Behind a robot joint's motor, this part closes the main housing (bore 90.8, ten M2.5 threads on 95) and carries brake, shaft bearing and driver board; heights run back from the joint face. It takes a bearing 16 across from 8.7 to 13.7 with a 0.9 spring washer behind it, a brake 63.92 across and 32 in the bore whose rear face lies at 13.5 with three M3 threads on 58, an encoder bearing 7 x 3 placed 22 off the axis, and a board 66 across with its underside at 26.7, whose transistors need cooling along a line 17 off the axis and whose sockets, one 10.2 x 5.2 and two 5.75 x 4.25, face sideways 30 off the axis. A limb may bolt to its rear flange with ten M3 screws on 85, reaching 5 deep and passing 37 N m; five leads come through to the board (four from passages in the main housing's wall, 47 off the axis at 54, 90, 126 and 342 degrees, and the brake's, 23 off it at -40), the lid needs four M2 threads on 69, and 1,500 are needed yearly, for dry rooms.

Brake and electronics need separate rooms, so a 2 mm deck divides the part. I turn it from 7075-T6, mill the board's room and recess, tumble it to break the edges, and anodise it with the fits masked.

- The bearing sits in a boss 22 across that reaches into the brake's 32 bore, so the two share the same length.
- A seat 64 across and 2 deep centres the brake.
- Four posts 11.2 high carry the board. A pedestal 9.5 wide runs from wall to wall under the transistors and leads their heat outwards.
- The sockets share one recess 29.5 wide, whose wall is 1.2 thick.
- The rim screws' heads are 2.5 high and lie in notches 2.7 deep, so the limb sits flat on the flange.
- The M3 threads run through flange and spigot together, 6 mm, which is enough for screws 5 deep.
- Corners in the board's room have a 3.2 radius for the cutter.

The part in CadQuery (millimetres):

```python
"""Rear housing. z runs back from the spigot's front face, so the joint face lies at z = 2."""

from math import cos, radians, sin
import cadquery as cq


def polar(radius, angle):
    return radius * cos(radians(angle)), radius * sin(radians(angle))


def circle_of(diameter, count, start=0):
    return [polar(diameter / 2, start + 360 * i / count) for i in range(count)]


def height(steps, count=None):
    """Turned faces are lists of (diameter, length), from the bottom up: the height of the first so many."""
    return sum(length for _, length in steps[:count])


PITCH = {2: 0.4, 2.5: 0.45, 3: 0.5, 4: 0.7, 5: 0.8}
CORE = {size: round(size - pitch, 2) for size, pitch in PITCH.items()}
CLEAR = {2: 2.4, 2.5: 2.9, 3: 3.4}
EDGE = 0.2
LEAD_IN = (0.4, 0.7)  # 30 degrees, where pieces meet unseen
CLOSE_PLAY = 0.02
GLUE_GAP = 0.04
G6 = 0.01
BODY_D = 100
FLANGE_T = 4
DRUM_D = 76
DRUM_H = 24.5
RIM_CIRCLE = 95
RIM_COUNT = 10
NOTCH_W, NOTCH_DEPTH = 5.4, 2.7  # the heads lie 0.2 under the mounting face
RIM_HOLES = circle_of(RIM_CIRCLE, RIM_COUNT)
MOUNT_CIRCLE, MOUNT_CHAMFER_D = 85, 3.8
MOUNT_HOLES = circle_of(MOUNT_CIRCLE, RIM_COUNT)  # M3, for screws 5 deep at most
LID_CIRCLE, LID_THREAD = 69, 5
LID_HOLES = circle_of(LID_CIRCLE, 4, 45)
RECESS_W, RECESS_Y, RECESS_DEPTH, RECESS_R, RECESS_BLEND = 29.5, -30, 10.3, 2.2, 1.5
WINDOW_R = 0.8
POWER_H = 5.2
SIGNAL_X = 10.7
POWER_PORT, SIGNAL_PORT = (10.8, 5.8), (7, 6.6)
MODULE = 0.5
REAR_BEARING = (8, 16, 5)
WHEEL_BEARING = (3, 7, 3)
SPIGOT_D = 90.8
PHASE_ANGLES, SENSOR_ANGLE = (126, 90, 54), 342
LEAD_ANGLES = (*PHASE_ANGLES, SENSOR_ANGLE)
LEAD_R, LEAD_HOLE_D, CHANNEL_END, CHANNEL_W, CHANNEL_DEPTH = 33.9, 3, 46.4, 4.4, 4.3
BRAKE_D = 64
BRAKE_CIRCLE = 58
COIL_GROOVE = (40, 52)
COIL_EXIT = polar(sum(COIL_GROOVE) / 4, -40)
BRAKE_HOLES = circle_of(BRAKE_CIRCLE, 3)
PINION_TEETH = 40
WHEEL_TEETH = 48
WHEEL_ANGLE = 189
WHEEL_AT = polar(MODULE * (PINION_TEETH + WHEEL_TEETH) / 2, WHEEL_ANGLE)
WHEEL_SEAT_D, WHEEL_RELIEF_D, WHEEL_BOSS_D, WHEEL_BOSS_H = WHEEL_BEARING[1] + GLUE_GAP, 5.5, 10, 1.5
REAR_BORE, DECK_T, CAVITY_DEPTH, PORT_WALL, LID_BOSS_W, CAVITY_R = 71, 2, 13, 1.2, 6, 3.2
REAR_OUT = [(SPIGOT_D - CLOSE_PLAY, 2), (BODY_D, FLANGE_T), (DRUM_D, DRUM_H)]
REAR_IN, REAR_LEADS = [(REAR_BORE, 10), (REAR_BEARING[1] + G6, 6.6), (0, 0.9 + CAVITY_DEPTH)], (1,)
DECK_HOLE_D, BEARING_BOSS_D, BRAKE_SEAT_H = 10, 22, 2
POSTS, POST_D, POST_H, POST_THREAD = [(-13.5, -18.5), (13.5, -18.5), (24.5, 15.2), (-24.5, 15.2)], 5.5, 11.2, 5.6
PAD_L = 42
PAD_W = 7
PAD_R = 2.2
PAD_Y = 17
PAD_GAP = 1.2
PEDESTAL_W, PEDESTAL_H, PAD_PLAY = 9.5, POST_H - 0.7, 0.1


def stairs(steps, inside=False, leads=()):
    """The (radius, z) outline of a turned face from the bottom up, its outer corners chamfered; leads numbers the faces that have a lead-in."""
    side, points, z = -1 if inside else 1, [], 0
    for i, (d, length) in enumerate(steps):
        for other, at, way in ((i - 1, z, 1), (i + 1, z + length, -1)):
            proud = other in (-1, len(steps)) or side * (d - steps[other][0]) > 4 * EDGE
            across, along = LEAD_IN if max(i, other) in leads else (EDGE, EDGE)
            points += [(d / 2 - side * across, at), (d / 2, at + way * along)][::way] if d and proud and length > 2 * EDGE else [(d / 2, at)]
        z += length
    return points


def level(z):
    return cq.Workplane("XY", origin=(0, 0, z))


def drilled_depth(size, thread):
    return thread + 2 * PITCH[size]


def tapped_holes(body, places, z, size, thread):
    body = body.copyWorkplane(level(z)).pushPoints(places).hole(size, thread)
    return body.copyWorkplane(level(z)).pushPoints(places).hole(CORE[size], drilled_depth(size, thread))


def channel():
    """The way of a lead from its passage in the main housing's wall into the drum."""
    return (
        level(0)
        .center((LEAD_R + CHANNEL_END) / 2, 0)
        .slot2D(CHANNEL_END - LEAD_R + CHANNEL_W, CHANNEL_W)
        .extrude(CHANNEL_DEPTH)
    )


def drum(z, depth):
    """The drum's outline with the connector recess."""
    recess = (
        level(z)
        .center(0, RECESS_Y - DRUM_D / 2)
        .rect(RECESS_W, DRUM_D)
        .extrude(depth)
        .edges("|Z")
        .fillet(RECESS_R)
    )
    return level(z).circle(DRUM_D / 2).extrude(depth).cut(recess).edges("|Z").edges("<Y").fillet(RECESS_BLEND)


def cavity(z, depth):
    """The room in the drum, drawn as the path of the cutter's centre and widened by its radius."""
    wall_y = RECESS_Y + PORT_WALL + CAVITY_R
    path = (
        level(z)
        .circle(REAR_BORE / 2 - CAVITY_R)
        .extrude(depth)
        .cut(level(z).center(0, wall_y - DRUM_D / 2).rect(DRUM_D, DRUM_D).extrude(depth))
        .cut(level(z).pushPoints(LID_HOLES).circle(LID_BOSS_W / 2 + CAVITY_R).extrude(depth))
    )
    return path.faces("<Z").wires().toPending().offset2D(CAVITY_R).extrude(depth, combine=False)


def deck_pockets(z):
    """The cavity's floor before and behind the pedestal, which leads the transistors' heat into the walls."""
    return (
        cavity(z, PEDESTAL_H)
        .cut(level(z).center(0, PAD_Y).rect(DRUM_D, PEDESTAL_W).extrude(PEDESTAL_H))
        .edges("|Z")
        .filter(lambda e: abs(abs(e.Center().y - PAD_Y) - PEDESTAL_W / 2) < 0.001)
        .fillet(CAVITY_R - 0.05)
    )


flange, top = height(REAR_OUT, 2), height(REAR_OUT)
deck = top - CAVITY_DEPTH
board = deck + POST_H

housing = (
    cq.Workplane("XZ")
    .polyline(stairs(REAR_OUT) + stairs(REAR_IN, True, REAR_LEADS)[::-1])
    .close()
    .revolve(360, (0, 0), (0, 1))
)
housing = (
    housing
    .cut(level(0).circle(DECK_HOLE_D / 2).extrude(top))
    .cut(level(0).circle(REAR_BORE / 2).circle(BEARING_BOSS_D / 2).extrude(deck - DECK_T - BRAKE_SEAT_H))
    .cut(level(0).circle(BRAKE_D / 2).circle(BEARING_BOSS_D / 2).extrude(deck - DECK_T))
)

# connector recess
recess_floor = top - RECESS_DEPTH
housing = housing.cut(
    level(recess_floor).circle(BODY_D / 2).extrude(RECESS_DEPTH).cut(drum(recess_floor, RECESS_DEPTH))
)

housing = housing.cut(cavity(deck + PEDESTAL_H, CAVITY_DEPTH - PEDESTAL_H)).cut(deck_pockets(deck))
pad = (
    level(board - PAD_GAP)
    .center(0, PAD_Y)
    .rect(PAD_L + 2 * PAD_PLAY, PAD_W + 2 * PAD_PLAY)
    .extrude(PAD_GAP)
    .edges("|Z")
    .fillet(PAD_R + PAD_PLAY)
)
housing = (
    housing
    .cut(pad)
    .union(level(deck).pushPoints(POSTS).circle(POST_D / 2).extrude(POST_H))
    .union(level(deck).pushPoints([WHEEL_AT]).circle(WHEEL_BOSS_D / 2).extrude(WHEEL_BOSS_H))
)

# The power socket's opening, in x and z.
power_port = (
    cq.Workplane("XZ", origin=(0, RECESS_Y, 0))
    .center(0, board - POWER_H / 2)
    .rect(*POWER_PORT)
    .extrude(-PORT_WALL)
    .edges("|Y")
    .fillet(WINDOW_R)
)
# Two slots across the recess wall.
signal_ports = (
    level(top - SIGNAL_PORT[1])
    .pushPoints([(-SIGNAL_X, RECESS_Y), (SIGNAL_X, RECESS_Y)])
    .rect(SIGNAL_PORT[0], 8)
    .extrude(SIGNAL_PORT[1])
    .edges("|Z")
    .fillet(RECESS_R)
)
notches = (
    level(flange - NOTCH_DEPTH)
    .polarArray(BODY_D / 2, 0, 360, RIM_COUNT)
    .slot2D(BODY_D - RIM_CIRCLE + NOTCH_W, NOTCH_W)
    .extrude(NOTCH_DEPTH)
)
housing = housing.cut(power_port).cut(signal_ports).cut(notches)
for angle in LEAD_ANGLES:
    housing = housing.cut(channel().rotate((0, 0, 0), (0, 0, 1), angle))

lead_holes = [COIL_EXIT, *(polar(LEAD_R, angle) for angle in LEAD_ANGLES)]
housing = housing.copyWorkplane(level(top)).pushPoints(lead_holes).hole(LEAD_HOLE_D)
housing = housing.copyWorkplane(level(top)).pushPoints(RIM_HOLES).hole(CLEAR[2.5])
housing = housing.copyWorkplane(level(top)).pushPoints(BRAKE_HOLES).hole(CLEAR[3])
housing = housing.copyWorkplane(level(flange)).pushPoints(MOUNT_HOLES).cskHole(3, MOUNT_CHAMFER_D, 90)
housing = (
    housing.copyWorkplane(level(deck + WHEEL_BOSS_H))
    .pushPoints([WHEEL_AT])
    .cboreHole(WHEEL_RELIEF_D, WHEEL_SEAT_D, WHEEL_BEARING[2])
)
housing = tapped_holes(housing, POSTS, board, 2.5, POST_THREAD)
housing = tapped_holes(housing, LID_HOLES, top, 2, LID_THREAD)

result = housing
```
